We need a pin on which a torch holder tilts, and which a hand lever then locks. It turns in a 20 mm reamed bore, 32 mm long, in an aluminium block that is slit and squeezed shut. The block's front face is the datum.

In front, the pin carries a plate whose back lies 3 mm off that face. The plate has a 40 mm round recess, 5 mm deep, and two countersunk M4 x 12 screws come through its remaining 5 mm, 15 mm either side of the axis. The plate must turn with the pin. The same pin serves a hose clamp, where a flat 5 mm plate lies 8 mm off the block.

The holder with two torches pulls down with 60 N, 73 mm in front of the face. When the lever is slack, nothing may slide out. Two per machine, 800 a year.

A collar on the pin answers both plates. It is 8 mm thick, so it fills the 3 mm gap and the 5 mm recess, and it also gives the flat plate its 8 mm. At 39.95 mm it centres in the recess. Two M4 threads, 30 mm apart, go right through it; the 12 mm screws reach 7 mm into them.

The shank is 19.98 mm, close enough to turn without shake when the lever is slack and to be gripped with little squeeze. Behind the block, 32.1 mm from the collar, a groove takes a standard 20 mm circlip. The 0.1 mm lets the pin turn, and the clip keeps the holder on.

The load bends the pin at the block's face with 60 × 73 = 4.4 N m, only 6 MPa in a 20 mm section. Free-cutting steel is therefore strong enough. The pin is turned and blackened.

The part in CadQuery (millimetres):

```python
"""Pivot pin."""

import cadquery as cq

SIDES = (1, -1)
CIRCLIP = {12: (11.5, 1, 14.8), 18: (17, 1.2, 22), 20: (19, 1.2, 23.6)}  # DIN 471: groove, thickness, outside
LEAD_IN = 0.4
RUNNING = 0.05
BLOCK_SIZE = (30, 32)
PIVOT_D, COLLAR_D, COLLAR_THICK = 20, 40, 8
COLLAR_SCREWS = [(0, s * 15) for s in SIDES]

groove, thick, _ = CIRCLIP[PIVOT_D]
d, clip = PIVOT_D - 0.02, BLOCK_SIZE[1] + 0.1
collar_r = (COLLAR_D - RUNNING) / 2
clip_end = clip + thick + 0.1
end = clip + 3.5

# (radius, z) corners of the shaft, with its outside edges chamfered
profile = [
    (0, -COLLAR_THICK),
    (collar_r - LEAD_IN, -COLLAR_THICK),
    (collar_r, -COLLAR_THICK + LEAD_IN),
    (collar_r, -LEAD_IN),
    (collar_r - LEAD_IN, 0),
    (d / 2, 0),
    (d / 2, clip),
    (groove / 2, clip),
    (groove / 2, clip_end),
    (d / 2, clip_end),
    (d / 2, end - LEAD_IN),
    (d / 2 - LEAD_IN, end),
    (0, end),
]

result = (
    cq.Workplane("XZ")
    .polyline(profile)
    .close()
    .revolve(360, (0, 0), (0, 1))
    # M4 tapped through the collar
    .faces("<Z")
    .workplane(origin=(0, 0, 0))
    .pushPoints(COLLAR_SCREWS)
    .hole(4, COLLAR_THICK)
)
```
